- Guides the balance spring of a floating welding gun, carries the spring's adjustable seats, and ends the float's forward travel.
- Datum: landing face of a steel button on the robot's side, with the float at its rear stop. Sizes run rearward.
- The rod must land on the button after 21 mm of travel.
- Spring: 8.5 mm inside, standing round the rod.
- Rear bracket: M8 thread from 202 to 227, with two 4 mm lock nuts behind it.
- Two M8 seats, each 6 mm thick, stand against the bracket's front. They must be able to move 35 mm forward.
- Load at the stop: the gun's 325 N of sliding weight, with a soft buffer under the button.
- 150 a year; damp air and some spatter.

Everything on this rod is M8, and the spring leaves 8.5 mm, so it is a plain 8 mm rod with 0.25 mm of room all round. I turn it from C45 and blacken it.

Its front end stands 21 mm from the button, which makes the rod itself the stop and saves a separate one. From there it is 240 mm long, ending 26 mm behind the lock nuts.

The thread covers the rear 108 mm. That takes in the end behind the nuts, the nuts, the bracket, both seats and their 35 mm of adjustment, with 2 mm over. The front 132 mm stays plain.

As a stop it is a slender column, 181 mm from bracket to tip. Taken as free at the tip and at the thread's core all along, it buckles at about 1.36 kN, four times the weight that lands on it. Both ends have a 1 mm chamfer.

CAD program (build123d, mm):

```python
"""Spring rod. Its tip ends the slide's travel on the button; two nuts lock it in the bracket.

z runs rearward from the tip, which is 21 mm behind the brief's datum.
BLOCK_Y, BUFFER_Y, SPRING_Y and SPRING_ROD_END count from a plane 57 mm in front of that datum.
"""

from typing import NamedTuple
from build123d import *

class Bore(NamedTuple):
    """A hole, from its mouth inward."""
    d: float
    depth: float  # of the full diameter, or of the thread
    kind: str = "drilled"  # drilled, flat (drilled to a flat floor), reamed or tapped
    through: bool = False
    lead: float = 0  # 90 degree chamfer or countersink at the mouth
    seat: tuple = ()  # counterbore: diameter, depth
    fine: float = 0  # pitch, if it isn't the coarse one

    @property
    def pitch(self):
        return self.fine or COARSE[self.d]

    @property
    def core(self):
        """The drill that goes first."""
        if self.kind == "tapped":
            return round(self.d - self.pitch + 0.001, 1)
        return self.d if self.kind != "reamed" else round(self.d - (0.2 if self.d <= 13 else 0.5), 1)

    @property
    def drilled(self):
        """How deep that drill's full diameter goes."""
        if self.through or self.kind in ("drilled", "flat"):
            return self.depth
        return self.depth + (2.5 * self.pitch if self.kind == "tapped" else 1)


COARSE = {5: 0.8, 6: 1, 8: 1.25, 10: 1.5, 12: 1.75}
EQUALIZE = 21
BLOCK_Y = 3
BLOCK_L = 180
SPRING_POCKET = Bore(14, 138, "flat")
SPRING_ROD_D = 8
SPRING_ROD_END = 318
BUFFER_L = 6
BUTTON_T = 3
BUTTON_PILOT = 3
BUFFER_Y = BLOCK_Y + BLOCK_L - SPRING_POCKET.depth
SPRING_Y = BUFFER_Y + BUFFER_L + BUTTON_T
SPRING_ROD_L = SPRING_ROD_END - SPRING_Y - BUTTON_PILOT - EQUALIZE


def outline(*corners):
    """A face through corners (x, y) or (x, y, radius)."""
    with BuildSketch() as sketch:
        with BuildLine():
            Polyline(*[c[:2] for c in corners], close=True)
        make_face()
        for x, y, radius in (c for c in corners if len(c) == 3):
            fillet(sketch.vertices().sort_by_distance((x, y, 0))[0], radius)
    face = sketch.face()
    return face if face.normal_at().Z > 0 else -face


def section(*corners):
    """The half section of a round piece, through corners (diameter, z) or (diameter, z, chamfer)."""
    at = [Vector(c[0] / 2, c[1]) for c in corners]
    points = []
    for i, (c, p) in enumerate(zip(corners, at)):
        sides = (at[i - 1], at[(i + 1) % len(at)])
        points += [p + (q - p).normalized() * c[2] for q in sides] if len(c) == 3 else [p]
    return Plane.XZ * outline(*[(p.X, p.Y) for p in points])


d = SPRING_ROD_D
length = SPRING_ROD_L

with BuildPart() as rod:
    revolve(section((0, 0), (d, 0, 1), (d, length, 1), (0, length)), Axis.Z)

result = rod.part
```
